The travelling bridge of a cutting machine stands on two hollow welded legs. I need the plate that forms the inner and outer flank of a leg, four per machine.

Datum is the rear lower corner.
- Below: a foot plate 620 long and 220 wide, flush with the rear edge.
- Above: a head plate at 693.5, which reaches from 280 ahead of the datum to 80 behind it.
- Between the two flanks: an 8 mm rear plate and a folded 8 mm front sheet that follows your front edge.

Under full braking each leg takes 8.1 kN fore and aft, 935 mm above the foot. Parts of the cutting head can pass the front: above 420, keep out of everything further than 570 ahead of the datum. Painted, with spray around it.

Fore-and-aft load makes this a cantilever, so the plate is long where the moment is large. It takes the foot's full 620 mm and narrows to 280 under the head plate.

The front edge rises upright for 160.5 mm, slopes back to 280 at a height of 630.5, and is upright again to the top. The two corners turn by the same 36 degrees, which gives the front sheet two equal bends. At 420 high the edge is about 430 ahead of the datum, well clear of the passing head.

The material is 10 mm S235, laser-cut and welded. At the foot, 8.1 kN x 0.935 m on two such plates gives 6 MPa. At the neck, with a lever of 305 mm, it is about 9 MPa. Strength is ample; the thickness is there for stiffness. The blank has no bends or holes, so it fits either flank of either leg.

The part in build123d (millimetres):

```python
"""Leg side, drawn lying flat: from the rear lower corner x runs back and y up; z = 0 is the middle of the thickness."""

from typing import NamedTuple
from build123d import *

SIDE_TOP = 730


class Guide(NamedTuple):
    """A profile rail and its ball block."""

    width: float
    height: float
    waist: float
    pitch: float
    thread: int
    head: float
    sink: float
    top: float
    gap: float
    block: tuple  # long, steel part, wide
    holes: tuple  # along, across


GUIDE_35 = Guide(34, 29, 25, 80, 8, 14, 12, 55, 7.5, (112.4, 80, 70), (50, 50))
BED = 6
Y_BAR = (50, 44)
Y_SEAT = SIDE_TOP + BED + Y_BAR[1]
SADDLE_T = 24.5
SADDLE_Z = Y_SEAT + GUIDE_35.top
SADDLE_TOP = SADDLE_Z + SADDLE_T
LEG_TOE = 560
LEG_NECK = 900
LEG_HEEL = 1180
LEG_KNEE_Z = 1040
LEG_NECK_Z = 1510
LEG_TOP = 1573
LEG_SIDE_T = 10
LEG_PLATE_T = 20
LEG_LOW = SADDLE_TOP + LEG_PLATE_T


def outline(points, inside=0, outside=0):
    """A polygon, counter-clockwise, with radii in its inside and on its outside corners."""
    with BuildSketch() as face:
        Polygon(*points, align=None)
        for a, b, c in zip(points[-1:] + points[:-1], points, points[1:] + points[:1]):
            if radius := outside if (Vector(b) - Vector(a)).cross(Vector(c) - Vector(b)).Z > 0 else inside:
                fillet(face.vertices().sort_by_distance(b)[0], radius)
    return face.sketch


def leg_front():
    """The leg's front from its top to its toe, measured from the heel; the machine's y and z become x and y here."""
    return [(y - LEG_HEEL, z - LEG_LOW) for y, z in ((LEG_NECK, LEG_TOP), (LEG_NECK, LEG_NECK_Z), (LEG_TOE, LEG_KNEE_Z), (LEG_TOE, LEG_LOW))]


with BuildPart() as side:
    extrude(outline([(0, 0), (0, LEG_TOP - LEG_LOW), *leg_front()]), amount=LEG_SIDE_T / 2, both=True)

result = side.part
```
